- The roof of a racing quadcopter. It carries a video transmitter underneath and an antenna above, about 20 g in all.
- Datum: the craft's centre, with the nose toward -y.
- Four posts with M3 threads stand below it at (±16.5, ±30) mm.
- The antenna jack has a 6.35 mm thread, sits at (0, 31) and is clamped with a 10 mm washer.
- The transmitter is 22 x 27 mm, centred at y = 8.5. Its hot can, 19 x 18 mm, faces up and needs air. A cable tie 2.5 mm wide holds it, crossing at y = 13.5.
- A camera 25.6 mm wide tilts about an axis at y = -24.6, 11 mm below the plate's underside. Its lens must swing up past the plate.
- Crashes may land the craft on this plate.
- 2,000 a year.

The camera decides the front. An opening 26 mm wide at the mouth and 34 mm behind it lets the case and lens swing up, and leaves a prong on each side.

Behind it come three chevron vents at 10 mm pitch. The first two lie over the transmitter's can, so warm air leaves upward. Their inside corners have a 1.1 mm radius for a 2 mm cutter. Tie slots at x = ±17 run from y = -3.5 to 25, so the tie can be shifted to suit the transmitter.

The sheet is 2 mm carbon-epoxy, routed, about 75 x 64 mm. It's light and stiff, and a router cuts every feature from one side.

The jack sits in a 6.5 mm hole. The notch in the tail leaves only 1.6 mm of sheet behind that hole. This is the plate's weak spot if the antenna is struck. Two 2.5 mm holes beside the jack can guide receiver aerials.

The part in build123d (millimetres):

```python
"""Top plate."""

import math
from build123d import *

ARM_ANGLES = (135, 225, 45, 315)  # rear right, front right, rear left, front left
PLATE_T = 2
M3_CLEAR = 3.2
CUTTER_CORNER = 1.1
STANDOFF_AT = (16.5, 30)
WAIST, SHOULDER, HAUNCH = (24, 0, 46), (32.2, 20.5, 2.5), (19.7, 36.4, 1)
TOP_TAIL = [(5.3, 39.8, 0.8), (0, 33.8, 4)]
TOP_NOSE = [(0, -15.7, 100), (17, -16, 5), (17, -23.5, 4), (13, -27.5, 2), (13, -35, 3.5), (20.6, -35, 4)]
TIE_SLOT_X, TIE_SLOT_Y, TIE_SLOT_W = 17, (-3.5, 25), 2.5
CHEVRON = [(0, -4.3, CUTTER_CORNER), (7.7, 3.6, CUTTER_CORNER), (7.7, 9, CUTTER_CORNER), (0, 1, 0)]
CHEVRON_PITCH, CHEVRONS = 10, 3
SMA_Y, SMA_HOLE = 31, 6.5
AERIAL_HOLE_X, AERIAL_HOLE = 6.3, 2.5


def polar(radius, angle):
    return radius * math.cos(math.radians(angle)), radius * math.sin(math.radians(angle))


def corners_of(at):
    """The four places (+-x, +-y), in the order of ARM_ANGLES."""
    return [(math.copysign(at[0], polar(1, a)[0]), math.copysign(at[1], polar(1, a)[1])) for a in ARM_ANGLES]


def both_sides(half):
    """Corners from the centre line round to the centre line, and their mirror images."""
    return half + [(-x, y, r) for x, y, r in reversed(half) if x]


def rounded(corners):
    """The face inside corners (x, y, radius)."""
    points, ends, edges = [Vector(x, y) for x, y, _ in corners], [], []
    for k, (_, _, radius) in enumerate(corners):
        at = points[k]
        back, on = (points[k - 1] - at).normalized(), (points[(k + 1) % len(points)] - at).normalized()
        half = math.acos(back.dot(on)) / 2
        ends.append((at + back * radius / math.tan(half), at + on * radius / math.tan(half)))
        if radius:
            crown = at + (back + on).normalized() * radius * (1 / math.sin(half) - 1)
            edges.append(Edge.make_three_point_arc(ends[k][0], crown, ends[k][1]))
    edges += [Edge.make_line(ends[k - 1][1], ends[k][0]) for k in range(len(ends))]
    face = Face(Wire(edges))
    return face if face.normal_at().Z > 0 else -face


front_shoulder = (SHOULDER[0], -SHOULDER[1], SHOULDER[2])
with BuildPart() as plate:
    with BuildSketch():
        add(rounded(both_sides([*TOP_NOSE, front_shoulder, WAIST, SHOULDER, HAUNCH, *TOP_TAIL])))
        with Locations(*corners_of(STANDOFF_AT)):
            Circle(M3_CLEAR / 2, mode=Mode.SUBTRACT)
        with Locations((-TIE_SLOT_X, sum(TIE_SLOT_Y) / 2), (TIE_SLOT_X, sum(TIE_SLOT_Y) / 2)):
            SlotOverall(TIE_SLOT_Y[1] - TIE_SLOT_Y[0], TIE_SLOT_W, rotation=90, mode=Mode.SUBTRACT)
        with Locations(*[(0, k * CHEVRON_PITCH) for k in range(CHEVRONS)]):
            add(rounded(both_sides(CHEVRON)), mode=Mode.SUBTRACT)
        with Locations((0, SMA_Y)):
            Circle(SMA_HOLE / 2, mode=Mode.SUBTRACT)
            with GridLocations(2 * AERIAL_HOLE_X, 0, 2, 1):
                Circle(AERIAL_HOLE / 2, mode=Mode.SUBTRACT)
    extrude(amount=PLATE_T)

result = plate.part
```
